- Stiffens a steel riser under a take-out robot against tipping across its central web.
- Datum: the middle of the riser's bottom plate, on its upper face. The web is 12 mm thick, stands on y = 0, and is 420 mm long at its top.
- The top plate's underside is at z = 379. Both plates reach y ±97.5.
- Keep clear of 30 mm screw heads on the bottom plate at x ±60 and ±195, y ±60, and of M16 threads through the top plate at x ±144, y ±50.
- Two stiffeners go on each side of the web.
- Moment across the web: about 1.3 kN m at the top plate.
- Indoors, painted surroundings. 1,200 a year.

Across its thickness the web alone has a modulus of 420 × 12² / 6 = 10,080 mm³. The 1.3 kN m would stress it to 129 N/mm² and let the robot sway.

Ribs 88 mm wide and 12 mm thick, in pairs either side of the web, make two sections 188 mm deep. Their modulus is 2 × 12 × 188² / 6 = 141,000 mm³, and the stress falls to 9 N/mm².

The rib is a plain rectangle 379 mm high, laser-cut from S235 so that it welds to web and plates. At 88 mm it ends 3.5 mm inside the plates' edges, which leaves a ledge for the seam. A 12 mm rib centred at x = 122 stands 8 mm from the M16 threads and 41 mm from the inner screw heads. There are no holes or bevels, so all four are alike and can be fitted either way up.

The part in CadQuery (millimetres):

```python
"""Riser rib. Its origin is the middle of its lower end; from the middle of the bottom plate, the four stand at x ±122, y ±50."""

import cadquery as cq

WEB_T = 12
RISER_T = 18
RISER_H = 415
RISER_WEB_H = RISER_H - 2 * RISER_T
RIB_W = 88

rib = cq.Workplane("XY").box(WEB_T, RIB_W, RISER_WEB_H, centered=(True, True, False))

result = rib
```
